Design a fixed axle for a conveyor's idler roller. It also has to move along the conveyor to tension the belt.

All places are measured from the axle's middle, the same on both sides. A 6004 bearing (bore 20 mm) lies from 214 to 226 mm, with its inner ring standing still. A 10 mm side plate begins at 247.5 mm. It has a slot along the conveyor, 16.5 mm high, that guides the axle. An M6 jack screw lies along the conveyor at 266.5 mm. It has a nylon locking patch, and the belt's pull keeps its tip on the conical floor of a drilled 6.2 mm pocket in a fixed lug. It must push the axle outward and hold it there. There is room to 285 mm.

Each bearing brings 850 N. The roller must not shift sideways by more than half a millimetre. Build rate: 600 a year.

The bearings sit 46.5 mm inboard of the jack screws, so the axle bends with 850 N x 46.5 mm = 40 N·m between them. I turn it from C45 with a 25 mm middle. The weakest section is the 20 mm seat beside the bearing, at 50 MPa, which is low for this steel.

The inner rings stand still, so they may slide on by hand, and the seats are 19.99 mm. The 25 mm part ends in a collar 0.15 mm short of each bearing. That limits the roller's side play on the axle to 0.3 mm without squeezing the bearings. The axle's shoulders end 0.4 mm short of each side plate, which alone would let it slide by 0.8 mm. The jack screws' tips prevent that: the belt presses each with 850 N into the cone that the drill leaves on its pocket's floor. The cone slopes by 31°, so even without friction it takes 850 N x tan 31° = 510 N at each end to push a tip sideways. What remains is the 0.3 mm and the play inside the bearings, up to about 0.17 mm with C3 clearance. Together that is 0.47 mm from end to end, which is within the limit.

The ends are 16 mm in diameter and slide in the 16.5 mm slots. Each has an M6 thread straight across it at 266.5 mm, so the axle itself is the jack screw's nut, with 16 mm of thread and 5 mm of steel on each side. The axle is 550 mm long and ends 8.5 mm beyond the screws.

The model, in OpenSCAD:

```openscad
// Idler axle. It stands still, so the bearings slide on (g6), with 0.15 of end play at each collar.

$fn = 96;

LENGTH = 1170;
GUARD_T = 35;
GUIDE_W = 6;
GUIDE_Y = 237.5;
ROLLER_L = 2 * (GUIDE_Y - GUIDE_W / 2 - 1.5);  // the roller runs between the ribs under the belt's edges
DECK_END = LENGTH / 2 - GUARD_T;
STRIP_GAP = 70;
SIDE_T = 10;
BELT_Y = (DECK_END + STRIP_GAP / 2) / 2;
SIDE_Y = DECK_END - SIDE_T - BELT_Y;  // from a belt's middle to its side plates
PLUG_L = 16;
PLUG_SINK = 3;
PLUG_Y = ROLLER_L / 2 - PLUG_SINK;
BEARING = [20, 27, 42, 12];  // 6004, sealed, with C3 clearance: bore, inner ring, outside, width
AXLE_D = 25;
AXLE_END_D = 16;
STUD_OUT = 9;
BOTH = [-1, 1];
eps = 0.1;

STUD_Y = SIDE_Y + SIDE_T + STUD_OUT;

seat = BEARING[0] / 2 - 0.007;
r = AXLE_END_D / 2;
collar = PLUG_Y - PLUG_L - 0.15;
end = STUD_Y + 8.5;

// Half a section of [radius, z] points, to revolve about Z.
half = [
    [AXLE_D / 2, collar],
    [seat, collar],
    [seat, SIDE_Y - 0.9],
    [seat - 0.5, SIDE_Y - 0.4],
    [r, SIDE_Y - 0.4],
    [r, end - 1],
    [r - 1, end],
    [0, end]
];

module axle() {
    difference() {
        rotate_extrude()
            polygon(concat(half, [for (i = [len(half) - 1 : -1 : 0]) [half[i][0], -half[i][1]]]));

        for (s = BOTH)
            translate([0, 0, s * STUD_Y])
                rotate([0, 90, 0])
                    cylinder(d = 6, h = AXLE_END_D + 2 * eps, center = true);
    }
}

axle();
```
